- This plate reaches out over the four fingers of a left-hand orthosis and leads a 0.5 mm cord from each finger's ring back to its spring.
- Datum: middle of the lower rear edge; x forward, y to the little finger, z up.
- It is bonded to a beam 26 mm wide and 53 mm long under z 0, with two 5.8 mm pegs at x 8.5 and 19.5. Their 8.5 mm heads lie on top of the plate, with a 0.6 mm radius beneath.
- Springs, 8.5 mm thick, are anchored at x −65, z 30, y ±6 and ±18. With the hand open they end 18 to 24 mm behind the datum. The inner pair needs 25 mm of free run, the index finger's 65 mm and the little finger's 60 mm.
- Ring centres, hand open (x, y, z): index 135, −63, −35; middle 148, −24, −30; ring 141, 15, −29; little 112, 47, −29. Cords arrive from above.
- Worst load: 25 N in every cord at once, pulling back and down where it turns.
- Indoor use; 50 a year, scaled to each hand.

The arms are long cantilevers, so the layers must lie along them: PLA, printed flat.

- **Arms:** 7.5 to 9.5 mm wide and 10.6 mm high. On the middle arm 25 N acts 111 mm from the hub. With a modulus of about 113 mm³ that is 25 MPa from the downward pull alone, against 45 allowed along the layers.
- **Tongue:** 28 mm wide, it covers the beam's width and takes the pegs. The inner cords enter its rear face. The outer cords pass beside it into the hub's slanted shoulders, which gives their springs the longer run.
- **Bores:** 3.5 mm, at half the 11 mm thickness, with rounded mouths. The two long ones have gable roofs that print without drooping.
- **Saddles:** each cord turns down over a 1.9 mm radius, nearly four times its own thickness, instead of a sharp edge.
- **Peg holes:** drilled to 6 mm after printing.

The scales and leaves on the hub are decoration.

The part in build123d (millimetres):

```python
"""Outrigger."""

from build123d import *

GUIDE_D = 3.5
EDGE = 0.4
PLATE_THICK = 11
TONGUE = (30.5, 28)
SHOULDER = (47.5, 41)
HUB_FRONT = 56
HUB_CORNER_R = 2.5
NOTCH = (35, 8)  # x of its apex, half its mouth
NOTCH_EDGE_R = 2
GUIDE_Z = PLATE_THICK / 2
GUIDE_MOUTH, GABLE = 2, 1.2
SADDLE_R, SADDLE_BACK = 1.9, 4.5  # the round over which a cord turns down to its ring, and its axis behind the arm's far flank
SADDLE_Z = GUIDE_Z - GUIDE_D / 2 - SADDLE_R
ARM_SOLE, ARM_CROWN = 1.6, 3  # the flats below and on top lie this far inside an arm's flanks
ARM_HEIGHT = 10.6
ARM_TIP_R = 0.8
ARMS = {  # width, centre line, and the slanted end face: a point on it and the way it looks
    "index": (7.5, [(49, -36), (58, -46.5), (78, -53.5), (100, -50), (119.5, -48.5), (133.5, -61), (145, -81.5), (156, -116)], (150, -94), -20),
    "middle": (8, [(52, -16.5), (64, -28), (84, -31), (110, -24.5), (135, -13.5), (151.5, -15.5), (168.5, -39), (184, -68)], (174.5, -48), -15),
    "ring": (9.5, [(51, 20), (65, 23.5), (82.5, 14), (100, -0.5), (116, 3.5), (131.5, 19.5), (150, 24), (164, 10.5), (186, -10)], (170.5, 0), -102),
    "little": (8, [(50, 35), (56.5, 48), (68, 51), (84.5, 41), (103, 32.5), (118.5, 38), (129, 57.5), (130, 86)], (130, 69), 122),
}
GUIDES = {  # where each cord's line enters the hub, turns and meets its arm's far flank; the bores between are straight
    "index": [(41.5, -31.5), (147.5, -78)],
    "middle": [(0, -10), (HUB_FRONT, -11.5), (171.5, -36)],
    "ring": [(0, 10), (HUB_FRONT, 11.5), (167, 14)],
    "little": [(41.5, 31.5), (131.5, 51.5)],
}
RELIEF = 0.8
HORSESHOE_X, HORSESHOE_R, HORSESHOE_WIDTH, HORSESHOE_END = 45, 10.5, 0.9, 51
SCALE_SIZE, SCALE_PITCH, SCALE_TILT = (9, 5.6), 7.5, 6
SCALE_ROWS = [(2.2, 8, 4), (6.8, 12, 3)]  # inside the shoulder's edge, first one along it, count
PITS, PIT_R = [(42.5, 20.5), (48, 29), (52.5, 35.5), (44.5, 31.5), (49, 38)], 1.5  # three-cornered, sunk into the scales
RAISED_LEAVES = [((20.5, 12.5), (29.5, 3.5), 3.6), ((28.5, 8), (36, 15.5), 1.5), ((9, 12.8), (19.5, 12.4), 1), ((1, 1), (6, 7.5), 1.2)]  # tip, tip, half width
SUNK_LEAVES = [((12.5, 6.5), (22, 11), 2.1), ((0.8, 8.5), (9, 12), 1.7)]
PEG_X = (8.5, 19.5)
PEG_HOLE = 6
PEG_NECK_R = 0.6  # under the head, within the hole's countersink


def arm(width, line, end, facing):
    half = width / 2
    with BuildPart() as one:
        with BuildLine() as path:
            Spline(*line)
        way = path.line % 0
        with BuildSketch(Plane(path.line @ 0, x_dir=way.rotate(Axis.Z, 90), z_dir=way)):
            with BuildLine():
                flank = Spline((half - ARM_SOLE, 0), (half, GUIDE_Z), (half - ARM_CROWN, ARM_HEIGHT), tangents=[(1, 1), (0, 1), (-1, 0.15)])
                mirror(flank, about=Plane.YZ)
                Line((half - ARM_SOLE, 0), (ARM_SOLE - half, 0))
                Line((half - ARM_CROWN, ARM_HEIGHT), (ARM_CROWN - half, ARM_HEIGHT))
            make_face()
        sweep(path=path.line)
        with Locations(Pos(*end) * Rot(0, 0, facing)):
            Box(2 * PLATE_THICK, 4 * PLATE_THICK, 3 * PLATE_THICK, align=(Align.MIN, Align.CENTER, Align.CENTER), mode=Mode.SUBTRACT)
        fillet(one.faces().filter_by(GeomType.PLANE).sort_by(Axis.X)[-1].edges(), ARM_TIP_R)
    return one.part


def hub_outline():
    with BuildSketch() as outline:
        with BuildLine():
            Polyline((0, 0), (0, TONGUE[1] / 2), (TONGUE[0], TONGUE[1] / 2), SHOULDER, (HUB_FRONT, SHOULDER[1]), (HUB_FRONT, NOTCH[1]), (NOTCH[0], 0))
            mirror(about=Plane.XZ)
        make_face()
        fillet([corner for corner in outline.vertices().group_by(Axis.X)[-1] if abs(corner.Y) > NOTCH[1] + 1], HUB_CORNER_R)
    return outline.sketch


def leaves(table):
    with BuildSketch() as foliage:
        for tip, other_tip, half_width in table:
            with BuildLine():
                SagittaArc(tip, other_tip, half_width)
                SagittaArc(other_tip, tip, half_width)
            make_face()
        mirror(about=Plane.XZ)
    return foliage.sketch


def scales():
    # Rows of scales overlap like shingles along both shoulders
    root = Vector(TONGUE[0], TONGUE[1] / 2, PLATE_THICK)
    edge = Plane(root, x_dir=Vector(*SHOULDER, PLATE_THICK) - root, z_dir=(0, 0, 1))
    outline = hub_outline()
    with BuildPart() as shingles:
        for inside, first, count in SCALE_ROWS:
            with BuildSketch(*[Plane(edge.location * Pos(first + k * SCALE_PITCH, -inside, RELIEF * 0.7) * Rot(0, SCALE_TILT, 0)) for k in range(count)]):
                Ellipse(SCALE_SIZE[0] / 2, SCALE_SIZE[1] / 2)
            extrude(amount=-3 * RELIEF)
        mirror(about=Plane.XZ)
        extrude(outline, amount=2 * PLATE_THICK, dir=(0, 0, 1), mode=Mode.INTERSECT)
    return shingles.part


def saddle(finger):
    """Under the saddle's axis on the outrigger's sole, x along the cord's last bore."""
    before, flank = (Vector(point) for point in GUIDES[finger][-2:])
    run = (flank - before).normalized()
    return Plane(flank - run * SADDLE_BACK, x_dir=run, z_dir=(0, 0, 1)).location


def throat():
    """The end of a cord's last bore: its floor curves down over the saddle, and ahead of that it is open to flank and sole."""
    with BuildPart() as room:
        with BuildSketch(Plane.YZ):
            with Locations((0, GUIDE_Z)):
                Circle(GUIDE_D / 2)
                Rectangle(GUIDE_D, PLATE_THICK, align=(Align.CENTER, Align.MAX))
        extrude(amount=2 * SADDLE_BACK)
        with BuildSketch(Plane.YZ):
            with Locations((0, SADDLE_Z)):
                Rectangle(GUIDE_D, GUIDE_Z - SADDLE_Z, align=(Align.CENTER, Align.MIN))
            with Locations((0, GUIDE_Z)):
                Circle(GUIDE_D / 2, mode=Mode.SUBTRACT)
        revolve(axis=Axis((0, 0, SADDLE_Z), (0, 1, 0)), mode=Mode.SUBTRACT)
    return room.part


arms, shingles, outline = [arm(*sizes) for sizes in ARMS.values()], scales(), hub_outline()
raised, sunk, top, way_down = leaves(RAISED_LEAVES), leaves(SUNK_LEAVES), Plane.XY.offset(PLATE_THICK), throat()
with BuildPart() as plate:
    # hub
    extrude(outline, amount=PLATE_THICK, dir=(0, 0, 1))
    fillet(plate.edges().group_by(Axis.Z)[-1].sort_by_distance((NOTCH[0], 0, PLATE_THICK))[:2], NOTCH_EDGE_R)
    chamfer(plate.edges().group_by(Axis.Z)[0], EDGE)  # over the knuckles
    # relief
    add(shingles)
    extrude(top * raised, amount=RELIEF, dir=(0, 0, 1))
    extrude(top * sunk, amount=RELIEF, dir=(0, 0, -1), mode=Mode.SUBTRACT)
    with BuildSketch(top):
        with Locations((HORSESHOE_X, 0)):
            Circle(HORSESHOE_R + HORSESHOE_WIDTH / 2)
            Circle(HORSESHOE_R - HORSESHOE_WIDTH / 2, mode=Mode.SUBTRACT)
        split(bisect_by=Plane.YZ.offset(HORSESHOE_END), keep=Keep.BOTTOM)
    extrude(amount=-RELIEF, mode=Mode.SUBTRACT)
    with BuildSketch(top.offset(-RELIEF)):
        with Locations(*PITS):
            RegularPolygon(PIT_R, 3)
        mirror(about=Plane.XZ)
    extrude(amount=3 * RELIEF, dir=(0, 0, 1), mode=Mode.SUBTRACT)
    # arms
    add(arms)
    # cord bores and peg holes
    for line in GUIDES.values():
        for a, b in zip(line, line[1:]):
            start, run = Vector(*a, GUIDE_Z), Vector(b) - Vector(a)
            clear = PLATE_THICK if a[0] == HUB_FRONT else -GUIDE_D
            with BuildSketch(Plane(start, z_dir=run).offset(clear)):
                Circle(GUIDE_D / 2)
            extrude(amount=run.length + GUIDE_D - clear, mode=Mode.SUBTRACT)
    bores = [face for face in plate.faces().filter_by(GeomType.CYLINDER) if face.radius and abs(face.radius - GUIDE_D / 2) < 0.01]
    fillet([mouth for bore in bores for mouth in bore.edges() if mouth.geom_type != GeomType.LINE], EDGE)  # rounded, to spare the cords
    # saddles
    with Locations(*[saddle(finger) for finger in GUIDES]):
        add(way_down, mode=Mode.SUBTRACT)
    # between their round mouths the two long bores have a gable roof, which prints without drooping
    for a, b, _ in (GUIDES["middle"], GUIDES["ring"]):
        run = Vector(b) - Vector(a)
        with BuildSketch(Plane((*a, GUIDE_Z), x_dir=(0, 0, 1), z_dir=run).offset(GUIDE_MOUTH)):
            Polygon((GABLE, -GABLE), (2 * GABLE, 0), (GABLE, GABLE), align=None)
        extrude(amount=run.length - 2 * GUIDE_MOUTH, mode=Mode.SUBTRACT)
    with Locations(*[(x, 0, PLATE_THICK) for x in PEG_X]):
        CounterSinkHole(PEG_HOLE / 2, PEG_HOLE / 2 + PEG_NECK_R, 2 * PLATE_THICK, 90)

result = plate.part
```
